Please design the outer cover for the right thigh of a walking exoskeleton, 60 a year. It hides circuit boards and leads, and carries no load beyond knocks.

Datum: the hip axis; x down the thigh, y forward, z outward from the pelvis arm's face, in mm.
- Frame: seat at z = 45, M3 screws from inside at (62, ±44) and (266, ±24).
- Hip motor's cap: 94 across, on the axis.
- Inner cover: meets this one on an S-curve from z = 4 at the hip to z = 92 at x = 303.
- Knee hood: 79 wide, up to z = 96, slides in as far as x = 284. Its lead duct, 30 wide and from z = 73 to z = 84, reaches on to x = 218.
- Trim panel: a teardrop from beside the cap to x = 259, held by M3 screws at x = 80, z = 76 and x = 215, z = 88.
- Power cable: 7 mm, comes in from above at y = -44, z = 57, through an 11 mm rubber sleeve. Pulls on it must not reach its plug.

Stay within z = 115, for doorways.

Sixty curved shells a year will not repay a mould, so this is laser-sintered PA12, painted, with a 2 mm wall. Printing also lets bosses, bridges and cable hold grow in one piece with the skin.

The shell starts as a drum of 66 mm radius round the hip and rises to z = 108 over the boards. At its lower end it still clears the sliding knee hood. The opening for the motor cap leaves 0.4 mm all round.

Four 9 mm bosses stand on the frame and take heat-set M3 inserts, so no screw shows outside. Two bridges, 14 mm wide and 3 mm thick, cross the teardrop opening and hold the panel from behind.

At the cable's entry a boss seats the rubber sleeve, and the skin is raised by 1.5 mm round it. Behind the boss is a half-round gutter with a lip. A cable tie round gutter and cable takes any pull into the shell.

The part in build123d (millimetres):

```python
"""Right thigh shell."""

import math
from bisect import bisect
from collections import namedtuple
from functools import cache
from itertools import accumulate
from build123d import *

WALL = 2
GAP = 0.4
PITCH = {2: 0.4, 2.5: 0.45, 3: 0.5, 4: 0.7, 5: 0.8, 6: 1, 8: 1.25}
CLEAR = {2: 2.4, 2.5: 2.9, 3: 3.4, 4: 4.5, 5: 5.5, 6: 6.6, 8: 9}
INSERT_D = 4
INSERT_L = 6
BOSS_D = 9
REAM_LEAD = 0.6
UP, DOWN = (Align.CENTER, Align.CENTER, Align.MIN), (Align.CENTER, Align.CENTER, Align.MAX)
FLIP = Rot(180, 0, 0)
Holes = namedtuple("Holes", "kind d depth places through", defaults=[False])


def both(v):
    return -v, v


def above(points, z):
    return [Pos(x, y, z) for x, y in points]


def below(points, z):
    return [Pos(x, y, z) * FLIP for x, y in points]


def drilled(d, depth, places):
    return Holes("drill", d, depth, places, True)


def drill(*groups):
    """Cuts groups of holes from the part being built."""
    for h in groups:
        with Locations(*h.places):
            Cylinder((CLEAR[h.d] if h.kind == "sink" else h.d) / 2, h.depth, align=DOWN, mode=Mode.SUBTRACT)
            if h.kind == "sink":
                Cone(h.d / 2, 1.12 * h.d, 0.62 * h.d, align=DOWN, mode=Mode.SUBTRACT)
            if h.kind == "tap" and not h.through:
                Cylinder((h.d - PITCH[h.d]) / 2, h.depth + 2 * PITCH[h.d], align=DOWN, mode=Mode.SUBTRACT)
            if h.kind == "ream" and not h.through:
                Cylinder(round(h.d - 0.2, 1) / 2, h.depth + REAM_LEAD, align=DOWN, mode=Mode.SUBTRACT)


def outline(corners):
    """A face from corners (x, y) or (x, y, radius)."""
    spots, marks = [Vector(*c[:2]) for c in corners], []
    for k, (p, c) in enumerate(zip(spots, corners)):
        a, b = (spots[k - 1] - p).normalized(), (spots[(k + 1) % len(spots)] - p).normalized()
        half, r = math.radians(a.get_angle(b)) / 2, c[2] if len(c) > 2 else 0
        marks.append((p + a * (r / math.tan(half)), p + (a + b).normalized() * (r / math.sin(half) - r), p + b * (r / math.tan(half))) if r else (p,))
    edges = []
    for mark, following in zip(marks, marks[1:] + marks[:1]):
        edges += [Edge.make_three_point_arc(*mark)] if len(mark) > 1 else []
        edges += [Edge.make_line(mark[-1], following[0])] if (mark[-1] - following[0]).length > 1e-5 else []
    face = Face(Wire(edges))
    return face if face.normal_at().Z > 0 else -face


def slab(face, z0, z1, mode=Mode.ADD):
    """Extrudes a face of the XY plane from z0 to z1."""
    extrude(Pos(0, 0, z0) * face, z1 - z0, dir=(0, 0, 1), mode=mode)


def oblong(x, y, radius=0):
    return outline([(x[0], y[0], radius), (x[1], y[0], radius), (x[1], y[1], radius), (x[0], y[1], radius)])


def block(x, y, z, radius=0, mode=Mode.ADD):
    """A box between the limits x, y and z, its upright edges rounded."""
    slab(oblong(x, y, radius), *z, mode)


def posts(points, d, z0, z1, mode=Mode.ADD):
    with Locations(*above(points, z0)):
        Cylinder(d / 2, z1 - z0, align=UP, mode=mode)


def section(x, half, z0, z1, n_top, n_low, mid, side):
    """The outline across X: 2 x half wide at height mid, z0 to z1 high; n: 2 an ellipse, 6 nearly square. side: only the top half."""
    edges = []
    for high, power in ((z1 - mid, n_top), (z0 - mid, n_low))[:1 if side else 2]:
        turns = [k * math.pi / 400 for k in range(401)]
        rise = [abs(math.sin(t)) ** (2 / power) if 0 < k < 400 else 0 for k, t in enumerate(turns)]
        fine = [Vector(x, half * math.copysign(abs(math.cos(t)) ** (2 / power), math.cos(t)), mid + high * r) for t, r in zip(turns, rise)]
        run = [0, *accumulate((b - a).length for a, b in zip(fine, fine[1:]))]
        spots = [(bisect(run, s := run[-1] * k / 16) - 1, s) for k in range(1, 16)]
        points = [fine[0], *(fine[i] + (fine[i + 1] - fine[i]) * ((s - run[i]) / (run[i + 1] - run[i])) for i, s in spots), fine[-1]]
        ways = [Vector(0, 0, way * high).normalized() * (run[-1] / 16) for way in (1, -1)]
        edges.append(Edge.make_spline(points, ways, parameters=list(range(17)), scale=False))
    return Wire([*edges, Edge.make_line((x, -half, mid), (x, half, mid))] if side else edges)


def drum_end(row, depth):
    """Rows that close the start of a body as a drum about z."""
    x, half, z0, z1, n_top, n_low, mid = row
    out = []
    for f in (0.12, 0.2, 0.3, 0.4, 0.5, 0.6, 0.7, 0.8, 0.87, 0.93, 0.97, 0.99, 1):
        r = math.sqrt(1 - f * f)
        top, low = ((1 - r ** n) ** (1 / n) for n in (n_top, n_low))
        out.append((x + depth * (1 - r), half * f, mid + (z0 - mid) * low, mid + (z1 - mid) * top, 2 + (n_top - 2) * f ** 0.7, n_low, mid))
    return out


def even(rows):
    """Rows at even steps, on curves that pass through the given ones and never overshoot them."""
    steps = [math.hypot(b[0] - a[0], max(abs(v - u) for u, v in zip(a[1:4], b[1:4]))) for a, b in zip(rows, rows[1:])]
    rates = [[(v - u) / h for u, v in zip(a, b)] for a, b, h in zip(rows, rows[1:], steps)]
    slopes = [rates[0], *([2 * p * q / (p + q) if p * q > 0 else 0 for p, q in zip(a, b)] for a, b in zip(rates, rates[1:])), rates[-1]]
    out, count = [], min(max(round(sum(steps) / 12), 20), 40)
    for i in range(count):
        s, k = i * sum(steps) / (count - 1), 0
        while k < len(steps) - 1 and s > steps[k]:
            s, k = s - steps[k], k + 1
        t, h = s / steps[k], steps[k]
        out.append([(1 + 2 * t) * (1 - t) ** 2 * a + t * (1 - t) ** 2 * h * p + t * t * (3 - 2 * t) * b + t * t * (t - 1) * h * q
                    for a, b, p, q in zip(rows[k], rows[k + 1], slopes[k], slopes[k + 1])])
    return out


@cache
def body(rows, wall=0.0, start=0, end=0, side=False):
    """A smooth solid along X through rows (x, half width, z0, z1, n on top, n below, height of the widest line).
    start, end: the radius of a closed end's edge (sharp if under a wall), "drum", or 0 for an open end. With wall: the room inside, which runs past an open end."""
    rows = list(rows) if start == "drum" else even(rows)
    if wall:
        near = [(rows[max(k - 1, 0)], rows[min(k + 1, len(rows) - 1)]) for k in range(len(rows))]
        rows = [(r[0], *(r[i] + way * wall * math.hypot(1, (b[i] - a[i]) / (b[0] - a[0])) for i, way in ((1, -1), (2, 1), (3, -1))), *r[4:]) for r, (a, b) in zip(rows, near)]
        for k, way, closed in ((0, 1, start), (-1, -1, end)):
            rows[k] = (rows[k][0] + way * (wall if closed else -1), *rows[k][1:])
    if start == "drum":
        rows = even(drum_end(rows[0], -rows[0][0]) + rows[1:])
    solid = Solid.make_loft([section(*r[:6], r[6] - (side and wall > 0), side) for r in rows])
    for k, radius in ((0, start), (-1, end)):
        if side and radius > WALL:
            solid = solid.fillet(radius - wall, [solid.faces().sort_by(Axis.X)[k].edges().sort_by(SortBy.LENGTH)[-1]])
    return solid


FRAME_Z, FRAME_T = 35, 10  # the thigh frames' seat and thickness
FRAME_TOP = FRAME_Z + FRAME_T
HIP_CAP = ((47, 47), (69, 103))  # radii and heights at the rim and at the crown
COVER_SCREWS = [(62, -44), (62, 44), (266, -24), (266, 24)]
HORN_NECK, HORN_LIP, HORN_GROOVE = 5, (0.75, 1.5), (0.2, 1.4)  # a tie's seat, the height and thickness of the lip that keeps the tie on, and the lead's play in the groove and its flared mouth
HIP_R, SHELL_Z = 66, 4
SHELL_ROWS = ((-HIP_R, HIP_R, -40, 75, 4.2, 8, 35), (12, 65, -40, 78, 4.2, 8, 35), (45, 60, -40, 86, 4.2, 8, 38), (90, 55, -40, 96, 4, 8, 44), (150, 51, -40, 104, 3.6, 8, 50),
              (210, 48, -40, 108, 3.4, 8, 55), (270, 45, -40, 106, 3.2, 8, 58), (320, 43, -40, 99, 3.2, 8, 58), (350, 41, -40, 91, 3.2, 8, 58))
SEAM = [(0, SHELL_Z), (25, 10), (65, 36), (125, 58), (180, 70), (235, 78), (278, 84), (303, 92), (322, 108)]  # the S-curve between shell and inner cover, from the side
PANEL_SIDE, PANEL_TIP = [(20, 45), (130, 32), (250, 12)], 259  # the glossy teardrop; its horns beside the hip cap end blunt
PANEL_SCREWS, BRIDGE = [(80, 0, 76), (215, 0, 88)], (14, 3)
HARNESS_AT, HARNESS_D, SLEEVE = Pos(-58, 44, 57) * Rot(0, -90, 0), 7, (11, 16)
ENTRY_L, HARNESS_TIE_D = SLEEVE[1] + 4, 10  # the sleeve's boss, and the loop of the tie that holds the leg cable in a gutter behind it
ENTRY_STRIP, ENTRY_PROUD = ((95, 165), (44, 68)), 1.5  # the raised strip round the cable's entry: its angles and its edges


def gutter(lead_d, tie_d):
    """A seat for a lead that runs along x, and for the tie that goes round both."""
    (lip, lip_t), (groove, mouth), sunk = HORN_LIP, [lead_d + play for play in HORN_GROOVE], (tie_d - lead_d) / 2
    with BuildPart() as seat:
        with BuildSketch(Plane.YZ):
            with Locations((0, -sunk)):
                Circle(tie_d / 2)
            Circle(groove / 2, mode=Mode.SUBTRACT)
        extrude(amount=HORN_NECK)
        with BuildSketch(Plane.YZ.offset(HORN_NECK)), Locations((0, -sunk)):
            Circle(tie_d / 2 + lip)
        extrude(amount=lip_t)
        with Locations(Plane.YZ.offset(HORN_NECK)):
            Cone(groove / 2, mouth / 2, lip_t, align=UP, mode=Mode.SUBTRACT)
        split(bisect_by=Plane.XY, keep=Keep.BOTTOM)
    return seat.part


def beyond_seam(lift):
    """All that lies outward of the S-curve."""
    line = [Vector(x - lift, z + lift) for x, z in SEAM]
    corners = [line[-1], Vector(line[-1].X, 130), Vector(-90, 130), Vector(-90, line[0].Y), line[0]]
    face = Face(Wire([Edge.make_spline(line, [Vector(1, 0), Vector(1, 1).normalized()]), *(Edge.make_line(a, b) for a, b in zip(corners, corners[1:]))]))
    return Solid.extrude(Plane.XZ.offset(-90) * face, (0, -180, 0))


def teardrop(inset):
    a, m, b = ([(x + back, s * (y - inset)) for s in (1, -1)] for (x, y), back in zip(PANEL_SIDE, (inset, 0, 0)))
    return Face(Wire([Edge.make_three_point_arc(a[0], m[0], b[0]), Edge.make_three_point_arc(b[0], (PANEL_TIP - inset, 0), b[1]), Edge.make_three_point_arc(b[1], m[1], a[1]), Edge.make_line(a[1], a[0])]))


def shell_body(wall=0.0):
    return body(SHELL_ROWS, wall, "drum")


def insert_holes(places):
    return drilled(INSERT_D, INSERT_L + 2, places)


@cache
def make_left_thigh_shell():
    with BuildPart() as inside:
        posts(COVER_SCREWS, BOSS_D, FRAME_TOP, 120)
        slab(teardrop(0), 70, 120, Mode.SUBTRACT)
        for x, _, z in PANEL_SCREWS:
            block((x - BRIDGE[0] / 2, x + BRIDGE[0] / 2), both(HIP_R), (z - BRIDGE[1], z))
        add(shell_body(WALL / 2), mode=Mode.INTERSECT)
    with BuildPart() as entry:
        (start, end), (low, high) = ENTRY_STRIP
        revolve(Rot(0, 0, start) * (Plane.XZ * oblong((HIP_CAP[0][0], 2 * HIP_R), (low, high))), Axis.Z, end - start)
        add(shell_body(-ENTRY_PROUD), mode=Mode.INTERSECT)
    with BuildPart() as shell:
        add(shell_body())
        add(entry.part)
        add(shell_body(WALL), mode=Mode.SUBTRACT)
        add(beyond_seam(0), mode=Mode.INTERSECT)
        slab(teardrop(0), 60, 120, Mode.SUBTRACT)
        posts([(0, 0)], 2 * (HIP_CAP[0][0] + GAP), 50, 120, Mode.SUBTRACT)
        add(inside.part)
        with Locations(HARNESS_AT):
            Cylinder(SLEEVE[0] / 2 + 2, ENTRY_L, align=DOWN)
            Cylinder(SLEEVE[0] / 2, SLEEVE[1] + GAP, align=DOWN, mode=Mode.SUBTRACT)
            Cylinder(HARNESS_D / 2 + GAP, ENTRY_L, align=DOWN, mode=Mode.SUBTRACT)
        add(Pos(HARNESS_AT.position) * Pos(ENTRY_L, 0) * gutter(HARNESS_D, HARNESS_TIE_D))
        drill(insert_holes(below(COVER_SCREWS, FRAME_TOP)), drilled(CLEAR[3], BRIDGE[1], [Pos(*p) for p in PANEL_SCREWS]))
    return shell.part


left = make_left_thigh_shell()

with BuildPart() as right:
    add(mirror(left, Plane.XZ, mode=Mode.PRIVATE))

result = right.part
```
